A helmet's visor swings on two of these, one at each temple, and friction there has to hold it at any height.

Take the outer face of the helmet's steel as zero, measured along the pivot axis. The steel is 1.6 mm thick, flat there, with a 5.1 mm hole. Behind it the lining's cloth begins 1.4 mm below the inner face, and nothing may press on it. Outside the steel come two disc springs in series, 20 x 10.2 x 0.8 mm and 1.35 mm high each. On them lies the visor's hinge plate, 1.6 mm thick with a 10.2 mm hole, which turns.

The springs must be squeezed by 0.8 mm in total and stay so, whatever the fitter does. The plate can pull sideways with up to 380 N. Rain, oil and sweat. 1,200 a year.

Everything hangs on one length. Two springs stand 2.7 mm high; less 0.8 mm of squeeze that is 1.9 mm, and with the 1.6 mm plate it makes 3.5 mm. So the rivet has a shoulder 3.5 mm long that seats on the steel. However hard the tail is hammered, the squeeze stays the same.

The shoulder is 10 mm across, to guide plate and springs. The domed head is 13 mm, which leaves a ring from 5.1 to 6.5 mm radius for the plate to rub on. A 5 mm tenon goes through the steel and is peened to a tail 7.5 mm wide and 1.2 mm high, just clear of the cloth.

At 380 N, acting 2.7 mm off the steel, the tenon sees 380 x 2.7 / 12.3 = 83 MPa if it takes all the bending. The squeezed springs pull on it all the time with about 730 N, and 730 / 19.6 = 37 MPa, which makes 120 MPa together. Mild steel S235 stands that and is soft enough to peen. It is turned from bar.

CAD program (CadQuery, mm):

```python
"""Pivot rivet. z = 0 is under its head; the helmet steel's outer face is at z = -3.5.
tail: diameter and length of the tenon's end, if it is not yet peened."""

import math

import cadquery as cq

SKULL_T = 1.6
PIVOT_HEAD = (13, 3.5)
PIVOT_D = 10
PIVOT_L = 3.5
TENON_D = 5
PIVOT_TAIL = (7.5, 1.2)


def rivet(head, shank):
    """A round head (diameter, height) on z = 0, and the shank as it is set: radius and z, from the head down."""
    r, h = head[0] / 2, head[1]
    dome_r = (r**2 + h**2) / (2 * h)
    half = math.atan2(r, dome_r - h) / 2
    return (
        cq.Workplane("XZ")
        .moveTo(0, h)
        .threePointArc((dome_r * math.sin(half), h - dome_r * (1 - math.cos(half))), (r, 0))
        .polyline([*shank, (0, shank[-1][1])], includeCurrent=True)
        .close()
        .revolve(360, (0, 0, 0), (0, 1, 0))
    )


tail = None

(d, length), inside = tail or PIVOT_TAIL, -PIVOT_L - SKULL_T
shank = [(PIVOT_D / 2, 0), (PIVOT_D / 2, -PIVOT_L), (TENON_D / 2, -PIVOT_L)]
peened = [] if tail else [(TENON_D / 2, inside), (d / 2, inside)]

result = rivet(PIVOT_HEAD, [*shank, *peened, (d / 2, inside - length)])
```
